- Chassis floor of a 20 kg indoor robot; 1,000 a year.
- Datum: robot's middle, x sideways, y rearward, in mm.
- M4 screws end here: (±112.5, −116/−82), (±42, ±94), (0, ±94), (±60, −178/−122/116/172), (±49.5, −197.3), (±56.9, −206.8), (±173.1, ±129.8), (±174.7, ±141.7), (±110.5, 104).
- M5 spring adjusters: (±112.5, −48). Tight 3 mm dowels: (±112.5, −109/−89).
- Passing through: M10 castor stems (±96, ±158); M5 (±84, ±62); 2.9 screws (±211, 0), (±157, ±157), (±32, ±210); grommets, 20 mm at (0, 198), 10 mm at (0, −206), (±146, ±94).
- Kept free: battery 130 × 160, central; tyres 140 × 43 at (±152, 0), rising 10, dropping 9; axle clamps 25 × 44 at (±112.5, 0); motor leads, 5 mm, rising at (±83.5, 0) and moving with the wheels.
- Rubber stops, 10 mm across, are stuck on at (±112.5, −36) on top and (±112.5, 42) underneath.
- Nylon edge strips, 46 long and 1 thick, are stuck on the plate's edge beside the motor leads.
- Surrounding shell: rounded square, 448 inside.
- Loads: 30 N thrust per wheel in steady running and 71 N at the motor's peak; 54 N per spring, and 63 N with its wheel raised.

Every interface lies in one plane, so a flat plate does the job without a bend or a weld. I laser-cut it from 4 mm 6061-T6. That thickness gives an M4 thread 4/0.7 = 5.7 turns and an M5 thread 5, so these threads are cut straight into the plate.

The outline is a rounded square 440 mm across, which leaves 4 mm to the shell. The battery's opening is 138 × 168 mm, 4 mm clear of the pack all round. Each wheel has a well of 52 × 156 mm, joined to a 70 × 56 mm well for the axle clamp and the motor's lead, so all three can move through the plate. The wells' corners are rounded to 4 mm.

Two windows of 96 × 56 mm, between the M4 threads at x ±60 at front and rear, save weight. The dowel holes are 2.98 mm for a press fit, because the dowels set the direction of the wheels.

The part in CadQuery (millimetres):

```python
"""Base plate."""

import math
import cadquery as cq

LEFT = 1
RIGHT = -1
FRONT = -1
SIDES = (LEFT, RIGHT)
SCREW_WAY = 3.3
BAND_SCREWS = [(211, 0), (-211, 0), *((i * x, k * y) for x, y in ((157, 157), (32, 210)) for i in SIDES for k in SIDES)]
THIN = 2
CLEAR = {2.5: 2.9, 3: 3.4, 4: 4.5, 5: 5.5, 6: 6.6, 10: 10.5}  # ISO 273
DOWEL_TIGHT = 2.98
GROMMET_HOLE = 20
TRACK = 304
CASTOR_X = 96
CASTOR_Y = 158
PLATE_T, PLATE_HALF, PLATE_ARCS = 4, 220, (330, 170)
WHEEL_WELL, CLAMP_WELL, PLATE_GROMMET = (52, 156), (70, 56), (0, 198)
CLIFF_SITES = {"nose": (36, -180, 38), "front": (170, -108, 8), "rear": (170, 108, 8)}  # left pairs of M4 threads: the x and y they are measured from, and how many degrees their line turns outward
CLIFF_SCREWS = (22, 34)
CLIFF_WAYS, CLIFF_WAY = {"nose": (0, -206), "front": (146, -94), "rear": (146, 94)}, 10  # the 10 mm grommets
AXLE_LONG = 52
SWING_LONG = 90
SPRING_LEVER = 42
PIVOT_Y = FRONT * SWING_LONG
SWING_WIDE = 25
SWING_X = TRACK / 2 - AXLE_LONG + SWING_WIDE / 2  # middle of the axle clamp
FORK_SCREWS = (-26, 8)
FORK_DOWELS = (-19, 1)
PRELOAD_SCREW = (5, 20)
LEAD_CLIP_AT = (100, 104)
LEAD_CLIP = (10, 1.2, 10.5)
BATTERY = (130, 160, 80)
PAD_GAP = 2
TRAY_SCREWS = (84, 188)
DRIVER_Y = 144
COMPUTER_Y = -150
BOX_SCREWS = (120, 56)
POSTS = (168, 124)


def corners(wide, long, x=0, y=0):
    """The four corners of a rectangle about (x, y)."""
    return [(x + i * wide / 2, y + k * long / 2) for i in (1, -1) for k in (1, -1)]


def cliff_thread(s, x, y, turn, along):
    angle = math.radians(turn)
    return s * (x + along * math.sin(angle)), y + math.copysign(along * math.cos(angle), y)


FORK_FIXINGS, FORK_PINS = ([(s * SWING_X, PIVOT_Y + y) for s in SIDES for y in ys] for ys in (FORK_SCREWS, FORK_DOWELS))
STRAP_FIXINGS = [(0, s * TRAY_SCREWS[1] / 2) for s in SIDES]
BOX_FIXINGS = corners(*BOX_SCREWS, 0, DRIVER_Y) + corners(*BOX_SCREWS, 0, COMPUTER_Y)
SPRINGS = [(s * SWING_X, PIVOT_Y + SPRING_LEVER) for s in SIDES]
CASTORS = corners(2 * CASTOR_X, 2 * CASTOR_Y)
CLIFF_FIXINGS = [cliff_thread(s, *site, along) for s in SIDES for site in CLIFF_SITES.values() for along in CLIFF_SCREWS]
CLIFF_GROMMETS = sorted({(s * x, y) for s in SIDES for x, y in CLIFF_WAYS.values()}, reverse=True)
CLIP_FIXINGS = [(s * (LEAD_CLIP_AT[0] + LEAD_CLIP[2]), LEAD_CLIP_AT[1]) for s in SIDES]
PLATE_THREADS = FORK_FIXINGS + corners(*TRAY_SCREWS) + STRAP_FIXINGS + BOX_FIXINGS + CLIFF_FIXINGS + CLIP_FIXINGS
TRAY_WIDE, TRAY_SPAN = (side + 2 * PAD_GAP + THIN for side in BATTERY[:2])  # the battery and 3 mm all round

# four shallow side arcs, joined by tangent corner arcs centred on the diagonals
side, corner = PLATE_ARCS
offset = side - PLATE_HALF
centre = (math.sqrt(2 * (side - corner) ** 2 - offset**2) - offset) / 2
turn = math.atan2(centre, centre + offset)
far, near = side * math.cos(turn) - offset, side * math.sin(turn)  # where the arcs meet
mid = centre + corner / math.sqrt(2)

plate = (
    cq.Workplane("XY")
    .moveTo(far, -near)
    .threePointArc((PLATE_HALF, 0), (far, near))
    .threePointArc((mid, mid), (near, far))
    .threePointArc((0, PLATE_HALF), (-near, far))
    .threePointArc((-mid, mid), (-far, near))
    .threePointArc((-PLATE_HALF, 0), (-far, -near))
    .threePointArc((-mid, -mid), (-near, -far))
    .threePointArc((0, -PLATE_HALF), (near, -far))
    .threePointArc((mid, -mid), (far, -near))
    .close()
    .extrude(PLATE_T)
)

for s in SIDES:
    well = (
        cq.Workplane("XY")
        .center(s * (TRACK / 2 + 1), 0)
        .rect(*WHEEL_WELL)
        .extrude(PLATE_T)
        .union(cq.Workplane("XY").center(s * SWING_X, 0).rect(*CLAMP_WELL).extrude(PLATE_T))
        .edges("|Z")
        .fillet(4)
    )
    plate = plate.cut(well)

tray = cq.Workplane("XY").rect(TRAY_WIDE + THIN, TRAY_SPAN + THIN).extrude(PLATE_T).edges("|Z").fillet(4)  # stands well clear of the pack
plate = plate.cut(tray)

for y in (DRIVER_Y, COMPUTER_Y):  # windows between the M4 threads at x ±60
    plate = plate.cut(cq.Workplane("XY").center(0, y).rect(96, 56).extrude(PLATE_T).edges("|Z").fillet(10))

for spots, d in (
    (CASTORS, CLEAR[10]),
    (corners(*POSTS), CLEAR[5]),
    (BAND_SCREWS, SCREW_WAY),
    ([PLATE_GROMMET], GROMMET_HOLE),
    (CLIFF_GROMMETS, CLIFF_WAY),
    (PLATE_THREADS, 4),  # tapped
    (SPRINGS, PRELOAD_SCREW[0]),  # tapped
    (FORK_PINS, DOWEL_TIGHT),  # reamed
):
    plate = plate.cut(cq.Workplane("XY").pushPoints(spots).circle(d / 2).extrude(PLATE_T))

result = plate
```
